Four of these tie a robot's conical skirt to the deck inside it; with 200 robots that makes 800 a year.

Take the robot's axis and the deck's top face as datum. The deck's edge has a radius of 257 mm. At each place it has an M4 thread at a radius of 241 mm and, at 250 mm, an upright 2.5 mm pin that stands 9 mm out of it. The skirt's rim is lined with a plastic ring whose inner face has a radius of 258.3 mm. An M4 screw comes in radially through rim and ring, 19 mm above the deck, and must find its thread in your part. Nobody can reach behind it then.

Somebody who hits the stop button on the skirt puts about 50 N on one lug, at the screw's height. Indoor air.

Nobody can hold a nut behind the ring, so the lug must bring its own thread. A self-clinching M4 nut in a 5.4 mm hole does that, 19 mm above the deck, and it needs sheet rather than a block.

The lug is a small angle of 2.28 mm mild steel, 20 mm wide and 28 mm high, laser-cut, bent and zinc plated. A push of 50 N bends it with 50 x 19 = 950 N mm. The foot carries this as far as its screw, and on the 13.4 mm³ beside the screw's hole that is 71 MPa, under a third of the 235 MPa at which mild steel yields.

One screw would let the lug turn, so a 2.6 mm hole fits over the deck's pin and squares it up. The holes for pin and nut are drilled in a jig.

The upright's outer face lies 258.06 mm from the axis. Because it is flat, its two edges reach a radius of 258.25 mm, 0.05 mm short of the ring. The ring is therefore backed as the screw is tightened, and is hardly bent.

CAD program (CadQuery, mm):

```python
"""Skirt lug, drawn at its radius and height on the robot, but turned onto the x axis: z is the robot's axis, z = 0 the floor, and the deck's top face lies at z = 336.04."""

import math
import cadquery as cq

GAUGE_11 = 3.04
GAUGE_13 = 2.28
CLEARANCE = {3: 3.4, 4: 4.5, 6: 6.6, 8: 9}  # holes for metric screws
CLINCH_HOLE = 5.4
PIN_HOLE = 2.6
WALL = 3
BAND_R = 261.3
SKIRT_SCREW_Z = 355
SKIRT_DECK_Z = 333
SKIRT_DECK_TOP = SKIRT_DECK_Z + GAUGE_11
LUG_W, LUG_FOOT, LUG_TOP, LUG_SCREW_R, LUG_PIN_R = 20, 233, 364, 241, 250


def chord(r, width):
    """How far from the axis a flat of that width touches a round wall from inside."""
    return math.sqrt(r * r - width * width / 4)


LUG_R = chord(BAND_R - WALL, LUG_W) - 0.05

# bent strip, with an inner bend radius of one thickness
lug = (
    cq.Workplane("XZ")
    .moveTo(LUG_FOOT, SKIRT_DECK_TOP)
    .lineTo(LUG_R - 2 * GAUGE_13, SKIRT_DECK_TOP)
    .tangentArcPoint((2 * GAUGE_13, 2 * GAUGE_13))
    .lineTo(LUG_R, LUG_TOP)
    .lineTo(LUG_R - GAUGE_13, LUG_TOP)
    .lineTo(LUG_R - GAUGE_13, SKIRT_DECK_TOP + 2 * GAUGE_13)
    .tangentArcPoint((-GAUGE_13, -GAUGE_13))
    .lineTo(LUG_FOOT, SKIRT_DECK_TOP + GAUGE_13)
    .close()
    .extrude(LUG_W / 2, both=True)
)

# four free corners
lug = lug.edges("(|Z and <X) or (|X and >Z)").fillet(3)

# screw and pin holes in the foot, clinch hole in the upright
lug = (
    lug.copyWorkplane(cq.Workplane("XY", origin=(0, 0, LUG_TOP)))
    .moveTo(LUG_SCREW_R, 0)
    .hole(CLEARANCE[4])
    .copyWorkplane(cq.Workplane("XY", origin=(0, 0, LUG_TOP)))
    .moveTo(LUG_PIN_R, 0)
    .hole(PIN_HOLE)
    .copyWorkplane(cq.Workplane("YZ", origin=(LUG_R, 0, 0)))
    .moveTo(0, SKIRT_SCREW_Z)
    .hole(CLINCH_HOLE)
)

result = lug
```
